Two half shells on the crossbar of a mower's handle house the drive lever, and this is the upper one. The datum is the bar's middle: x left along the bar, y up the handle, z away from it, with the halves parting at z = 0. The bar is a 22 mm tube with 5.5 mm holes at x = ±28. The lever is 12 mm thick, with a 9.2 mm bore at (10, -30); its blade leaves to the right below the bar and swings 22 degrees, and the shells must stop it at both ends. Its cable pulls with 82 N and the hand with 49 N. The cable's adjuster leaves at (47, -119), 30 degrees below +x, with an 8 mm neck and a 17 mm wheel inside that must stay reachable. The lower half has 4.4 mm holes at (10, -30), (34, -22) and (4, -103), with 4.2 mm screws reaching z = 10. Foam grips start at x = ±49.5. A 7 mm wire bail comes to rest on top, its centre at z = 18.5. Outdoors; 100,000 a year.

I mould it in polypropylene with a 2.2 mm wall, open toward the parting, so that one pull of the mould frees everything. The top is 15 mm above the bar's axis, where the bail has to stop, and the shell is 98 mm wide between the grips.

Two 5.2 mm pegs enter the bar's holes and keep the housing from turning under the lever's pull. The lever turns on a post 8.6 mm across. One of the screws runs up inside that post, so steel backs the plastic where cable and hand load it. A collar at z = 6.3 leaves the lever 0.3 mm of play.

The opening for the blade is cut to its path, and its ends are the stops. The screw bosses have blind 3.2 mm holes, so no screw shows on top. A 15 x 8 mm window lies over the adjuster's wheel, and a shallow recess marks the top face.

The wheel's rim ends at z = 8.5. Under a top at z = 15 it would lie 6.5 mm deep, and no finger gets that far through so small a window. So a short ramp brings the top down to z = 7, where it stays level over the last 20 mm of the nose, and the rim stands 1.5 mm proud. The wheel lies 4 to 11 mm behind the nose's end, and the window runs from 3.5 to 11.5 mm behind it. At the underside of the wall, z = 4.8, the wheel is 14 mm across, which the window's 15 mm clears by 0.5 mm a side.

The model, in FreeCAD:

```python
"""Drive top cover."""

from math import cos, radians, sin, tan

import FreeCAD as App
import Part
from FreeCAD import Vector

SIDES = -1, 1


def outline(corners, by, z):
    """A closed wire at z through corners (x, y) or (x, y, radius), anticlockwise, inset by so much."""
    bends = []
    for i, (x, y, *radius) in enumerate(corners):
        corner = Vector(x, y, z)
        before = (corner - Vector(*corners[i - 1][:2], z)).normalize()
        after = (Vector(*corners[(i + 1) % len(corners)][:2], z) - corner).normalize()
        inward = Vector(0, 0, 1).cross(before + after)
        corner = corner + inward * (2 * by / inward.Length ** 2)
        if radius:
            convex = before.cross(after).z > 0
            r = radius[0] - by if convex else radius[0] + by
            half = before.getAngle(after) / 2
            reach = r * tan(half)
            middle = corner + (after - before).normalize() * (r / cos(half) - r)
            bends.append([corner - before * reach, middle, corner + after * reach])
        else:
            bends.append([corner])
    edges = []
    for bend, following in zip(bends, bends[1:] + bends[:1]):
        if len(bend) == 3:
            edges.append(Part.Arc(*bend).toShape())
        edges.append(Part.LineSegment(bend[-1], following[0]).toShape())
    return Part.Wire(edges)


def turned(places, low, high):
    """Cones about z from low (r, z) to high (r, z), one at each place."""
    (r0, z0), (r1, z1) = low, high
    return [Part.makeCone(r0, r1, z1 - z0, Vector(x, y, z0)) for x, y in places]


def drafted(corners, by, z0, z1, draft=1):
    """The outline, inset by so much at z0, drawn to z1, narrowing by draft."""
    narrowing = abs(z1 - z0) * tan(radians(draft))
    return Part.makeLoft([outline(corners, by, z0), outline(corners, by + narrowing, z1)], True, True)


def cored(places, d, narrow, wide):
    """Moulded holes, d across at the level narrow, with draft down to the level wide."""
    return turned(places, (d / 2 + (narrow - wide) / 100, wide), (d / 2, narrow))


TUBE_D = 22
TUBE_R = TUBE_D / 2
PEG_X = 28
CONTROL_HALF = 49
SHELL = 2.2
DRIVE_H = 15
DRIVE_PIVOT = (10, -30)
DRIVE_SWING = 22
LEVER_HALF = 6
DRIVE_SCREWS = [DRIVE_PIVOT, (34, -22), (4, -103)]  # from below
DRIVE_NOSE = App.Placement(Vector(47, -119, 0), App.Rotation(Vector(0, 0, 1), -30))  # x out along the nose, z up
NOSE_L, NOSE_H = 20, 7  # the top is lower here, so that the adjuster's wheel stands proud
DRIVE_PLAN = [(-CONTROL_HALF, 15, 7), (-CONTROL_HALF, -16, 20), (-27, -112, 24), (41, -129.4, 6), (53, -108.6, 6), (30, -94, 9), (CONTROL_HALF, -16, 20), (CONTROL_HALF, 15, 7)]
DRIVE_BLADE = [(-60, -20), (-158, -20, 42), (-187, -54, 3), (-180, -60, 3), (-152, -33, 30), (-60, -39)]


def at_nose(shape):
    """A shape drawn in the nose's own frame, put in its place."""
    shape.Placement = DRIVE_NOSE
    return shape


def drive_form(t):
    form = drafted(DRIVE_PLAN, t, 0, DRIVE_H - t, 2)
    top = max(form.Faces, key=lambda face: face.CenterOfMass.z)
    return form.makeFillet(4.5 - t, top.Edges)


def nose_room(t):
    """What is cut away above the nose, t further in; its ramp rises 4 in 3, so t / 2 keeps the wall even."""
    foot, low = -NOSE_L - t / 2, NOSE_H - t
    side = [(foot, low), (5, low), (5, low + 12), (foot - 9, low + 12), (foot, low)]
    profile = Part.Face(Part.makePolygon([Vector(x, -30, z) for x, z in side]))
    return at_nose(profile.extrude(Vector(0, 60, 0)))


def released(x, y):
    """A point of the lever, swung about the pivot."""
    px, py = DRIVE_PIVOT
    c, s = cos(radians(DRIVE_SWING)), sin(radians(DRIVE_SWING))
    return px + (x - px) * c - (y - py) * s, py + (x - px) * s + (y - py) * c


def drive_ways():
    """The ways through a cover's wall for the tube, the lever and the cable."""
    slot = [DRIVE_BLADE[0], released(*DRIVE_BLADE[-1]), released(-14, -42), (-14, DRIVE_BLADE[0][1])]
    return [
        Part.makeCylinder(TUBE_R, 120, Vector(-60, 0, 0), Vector(1, 0, 0)),
        drafted(slot, -0.14, -1, LEVER_HALF + 0.5, 1),
        at_nose(Part.makeCylinder(4, 20, Vector(-8, 0, 0), Vector(1, 0, 0))),
    ]


outside = drive_form(0).cut(nose_room(0))
inside = drive_form(SHELL).cut(nose_room(SHELL))
cover = outside.cut(inside)
for way in drive_ways():
    cover = cover.cut(way)

peg_z = TUBE_R - 3
peg_h = DRIVE_H - TUBE_R + 2
posts = (
    turned([(side * PEG_X, 0) for side in SIDES], (2.6, peg_z), (2.7, peg_z + peg_h))  # pegs in the tube's holes
    + turned(DRIVE_SCREWS, (4.3, 0), (4.5, DRIVE_H - 1))
    + turned([DRIVE_PIVOT], (6.4, LEVER_HALF + 0.3), (6.5, DRIVE_H - 1))
)
for post in posts:
    cover = cover.fuse(post)
for core in cored(DRIVE_SCREWS, 3.2, DRIVE_H - 1.6, 0):
    cover = cover.cut(core)

cover = cover.cut(drafted([(-41, 6, 3), (-22, -100, 16), (19, -100, 16), (41, 6, 3)], 0, DRIVE_H, DRIVE_H - 0.5, 30))
cover = cover.cut(at_nose(Part.makeBox(8, 15, 8, Vector(-11.5, -7.5, NOSE_H - 4))))  # window over the cable's thumbwheel

result = cover.removeSplitter()
Part.show(result)
```
